A hip exoskeleton is set to its wearer's width by sliding a frame tube through a clamp. This is the clamp's lower half, between back plate and tube. Datum: plate face, under the tube's axis, at the clamp's middle; x along the tube, outward.

- Tube: 25 wide along the plate, 14 thick, corners R6, axis 10 above the plate. It may be 0.2 over or under size, and must still slide when loose and hold when tight.
- Four M4 screws at x ±6.5, y ±17 come through the plate into a tapped cap on the far side, drawn to 1 N m.
- The plate has an opening, 12 along x and 20 along y, centred at x 2.
- A 3 mm pin in the tube points at the plate and ends 0.3 above it. It travels from x -54 to x -14, and this piece must stop it at both ends.
- Load: 30 N m about the tube's axis, 100 N along it.
- 240 a year.

A trough cut to the tube's exact shape would jam on a thick tube and rattle on a thin one. This one has R8 arcs that touch the R6 corners at 45 degrees and clear the flats by 0.6 mm, so 0.2 mm either way only shifts the contact.

The grip is ample. Four screws at 1 N m give about 1.25 kN each, which puts 3.5 kN on each of the four corners. Each contact acts 3.9 mm from the axis, so 30 N m changes its force by 30 / (4 x 0.0039) = 1.9 kN, and no corner lifts.

The body is 24 x 44 mm and 9.5 thick. It stops 0.5 short of the tube's axis, so the clamp closes on the tube and not on its mate. It bridges the plate's opening.

A tail 18 wide carries a slot 4 wide that ends the pin's travel after 40 mm, so no separate stop is needed. Both forms are milled from 6061 in two set-ups.

The part in CadQuery (millimetres):

```python
"""Clamp saddle."""

from math import cos, radians
import cadquery as cq

WIDTH_TRAVEL = 40
CLEAR = {2: 2.2, 2.2: 2.4, 3: 3.4, 4: 4.5, 5: 5.5}           # clearance holes
PLATE_Z = 2
PLATE_T = 6
CLAMP_X, CLAMP_L, CLAMP_H, CLAMP_GAP = 80, 24, 44, 1     # its screws are drawn to 1 N m
TROUGH_R = 8
CLAMP_SCREWS = [(x, y) for x in (-6.5, 6.5) for y in (-17, 17)]
STOP_PIN_D = 3
STOP_PIN_X = 26
GUIDE_W, GUIDE_T = 18, 4                             # the saddle's tail guides the tube, and its slot stops that pin
TUBE_H = 25
TUBE_W = 14
TUBE_R = 6
TUBE_DEPTH = 18

CLAMP_T = TUBE_DEPTH - PLATE_Z - PLATE_T             # from the saddle's back to the tube's axis
TROUGH_LANE, TROUGH_SUNK = [size / 2 - TUBE_R - (TROUGH_R - TUBE_R) * cos(radians(45)) for size in (TUBE_H, TUBE_W)]   # the arcs' centres, from that axis
WIDTH_SLOT = [STOP_PIN_X + out - CLAMP_X for out in (0.5, WIDTH_TRAVEL - 0.5)]


def make_clamp_saddle():
    near, far = WIDTH_SLOT
    end, side, root = near - 6, GUIDE_W / 2, -CLAMP_L / 2
    block = (
        cq.Workplane("XY")
        .box(CLAMP_L, CLAMP_H, CLAMP_T - CLAMP_GAP / 2, centered=(True, True, False))
        .edges("|Z")
        .fillet(4)
    )
    tail = (
        cq.Workplane("XY")
        .moveTo(0, 0)
        .lineTo(0, side + 8)
        .lineTo(root, side + 8)
        .lineTo(root, side + 6.5)
        .tangentArcPoint((root - 6.5, side), relative=False)
        .lineTo(end + 4, side)
        .tangentArcPoint((end, side - 4), relative=False)
        .lineTo(end, 0)
        .mirrorX()
        .extrude(GUIDE_T)
    )
    slot = (
        cq.Workplane("XY")
        .center((near + far) / 2, 0)
        .slot2D(far - near + STOP_PIN_D + 1, STOP_PIN_D + 1)
        .extrude(CLAMP_T)
    )
    trough = (
        cq.Workplane("YZ")
        .center(0, CLAMP_T - TROUGH_SUNK)
        .slot2D(2 * TROUGH_LANE + 2 * TROUGH_R, 2 * TROUGH_R)
        .extrude(CLAMP_X, both=True)
    )
    screws = cq.Workplane("XY").pushPoints(CLAMP_SCREWS).circle(CLEAR[4] / 2).extrude(CLAMP_T)
    return block.union(tail).cut(slot).cut(trough).cut(screws)


result = make_clamp_saddle()
```
